Design the fixed index for the degree scale of a rotary table. The platter is 150 mm in diameter, with 360 ticks that rise 3 to 4.5 mm from the lower edge of its rim. The pad for this part is level with the platter's underside. It is about 23 mm wide and reaches out to about 87 mm from the platter's centre. It has two M2 threads, 81.5 mm out along the pad's centre line and 8 mm to each side.

The rim turns past continually and must never touch. The user looks down from above, through oil and chips. Nothing loads the part. Quantity: 1,000 a year.

At the rim one degree is 1.3 mm, so the index must come close to the ticks and carry a fine line. The inner edge is an arc of 75.5 mm radius about the platter's centre. That keeps an even 0.5 mm gap over the full 23 mm width; a straight edge would open up or touch.

The part is laser cut from 0.76 mm aluminium and left flat. It lies on the pad, so its top is level with the lowest part of the ticks. The line is 0.3 mm wide and 0.3 mm deep, and runs about 6 mm outward from the edge.

The outer edge ends with the pad at 87 mm, and its corners are cut back by 2.5 mm so that they don't catch a rag. The two holes are 2.4 mm for the M2 screws.

CAD program (CadQuery, mm):

```python
"""Pointer. Cut about the platter's axis."""

import cadquery as cq

SHEET = 0.76
POINTER_R = 75.5
POINTER_W = 11.5
POINTER_L = 23
POINTER_BEVEL = 2.5
POINTER_SCREWS = [(POINTER_R + 6, side * 8) for side in (-1, 1)]

pointer = (
    cq.Workplane("XY", origin=(POINTER_R - 2, 0, 0))
    .box(POINTER_W + 2, POINTER_L, SHEET, centered=(False, True, False))
    .edges("|Z and >X")
    .chamfer(POINTER_BEVEL)
    .cut(cq.Workplane("XY").circle(POINTER_R).extrude(SHEET))
    .cut(cq.Workplane("XY").pushPoints(POINTER_SCREWS).circle(2.4 / 2).extrude(SHEET))
)
# index line
pointer = pointer.cut(
    cq.Workplane("XY", origin=(POINTER_R, 0, SHEET)).box(POINTER_W, 0.3, 0.6)
)

result = pointer
```
